Two rear uprights of a robot's column stand on a deck plate and need bracing at the foot, mainly against sideways pushes.
- Uprights: 19 mm square, centred 50 to each side of the middle, leaning forward 11 degrees. Datum: the line where their front faces meet the deck.
- M5 threads in those faces, 45 and 95 up along the slope.
- M5 threads in the deck, 66 to each side and 30 ahead of the datum.
- Load: half of a 100 N sideways push, 970 above the deck.
- Post screws' heads begin 93 to each side; cable bushings begin 57 ahead.
- Save weight, as it sits above the base.
- One per robot, 25 a year.

Sideways bracing wants a plate that lies across both uprights and works in its own plane. One sheet with a single bend gives that web and a foot for the deck. The uprights lean 11 degrees toward the foot, so the bend closes to 79 degrees between foot and web.

I use 3.04 mm 5052-H32: light, and it takes the bend without cracking. It is cut by laser with all its holes.

The push gives 50 N x 0.97 m = 48 N m. If the uprights' own fixings helped with nothing, the foot screws, 132 mm apart, would carry 48/0.132 = 364 N each, which is easy for M5.

The sheet is 160 mm wide, between the post screws' heads, with a 42 mm foot that stops short of the bushings. The web runs 110 mm up the slope, past the upper screws, and narrows toward its top. A rounded 66 x 64 mm opening between the uprights saves weight.

CAD program (FreeCAD, mm):

```python
"""Rear gusset."""

import math

import FreeCAD as App
import Part
from FreeCAD import Vector

CLEAR = {3: 3.4, 4: 4.5, 5: 5.5, 6: 6.6, 8: 9}
SHEET = 3.04
BEND_R = {SHEET: 4}


def pair(x, *rest):
    return [(x, *rest), (-x, *rest)]


UPRIGHT_X = 50
LEAN = 11
GUSSET_W, GUSSET_FOOT, GUSSET_H, GUSSET_SCREW_X, GUSSET_SCREW_Y, GUSSET_SCREWS_UP = 160, 42, 110, 66, 30, (45, 95)

X = Vector(1, 0, 0)
Y = Vector(0, 1, 0)
Z = Vector(0, 0, 1)


def gusset_web(lean):
    """The web's face on the uprights, with z toward the foot."""
    return App.Placement(Vector(0, 0, 0), App.Rotation(X, 90 + lean))


def gusset_sheet(lean):
    """The bent sheet: a foot along y and a leaning web, extruded along x."""
    web = gusset_web(lean)
    outer = Vector(0, 0, 0)
    inner = Vector(0, -SHEET * math.tan(math.radians((90 + lean) / 2)), SHEET)
    points = [
        Vector(0, -GUSSET_FOOT, 0),
        outer,
        web.multVec(Vector(0, GUSSET_H, 0)),
        web.multVec(Vector(0, GUSSET_H, SHEET)),
        inner,
        Vector(0, -GUSSET_FOOT, SHEET),
    ]
    section = Part.Face(Part.makePolygon(points + points[:1]))
    section.translate(X * (-GUSSET_W / 2))
    sheet = section.extrude(X * GUSSET_W)
    for corner, radius in ((inner, BEND_R[SHEET]), (outer, BEND_R[SHEET] + SHEET)):
        bend = [e for e in sheet.Edges if e.CenterOfMass.distanceToPoint(corner) < 0.01]
        sheet = sheet.makeFillet(radius, bend)
    return sheet


lean = LEAN

edge, neck = GUSSET_W / 2, UPRIGHT_X + 12
piece = gusset_sheet(lean)
for x, y in pair(GUSSET_SCREW_X, -GUSSET_SCREW_Y):
    piece = piece.cut(Part.makeCylinder(CLEAR[5] / 2, SHEET + 2, Vector(x, y, -1)))

# cuts through the web, drawn on its face
depth = SHEET + 2
corner = [Vector(edge, 25, -1), Vector(edge, GUSSET_H, -1), Vector(neck, GUSSET_H, -1)]
corner = Part.Face(Part.makePolygon(corner + corner[:1])).extrude(Z * depth)
cuts = [corner, corner.mirror(Vector(0, 0, 0), X)]
for x, z in [p for z in GUSSET_SCREWS_UP for p in pair(UPRIGHT_X, z)]:
    cuts.append(Part.makeCylinder(CLEAR[5] / 2, depth, Vector(x, z, -1)))
window = Part.makeBox(66, 64, depth, Vector(-33, 62 - 32, -1))  # lightening
cuts.append(window.makeFillet(14, [e for e in window.Edges if e.BoundBox.ZLength > 1]))

to_web = gusset_web(lean).toMatrix()
for cut in cuts:
    piece = piece.cut(cut.transformed(to_web))

result = piece.removeSplitter()
Part.show(result)
```
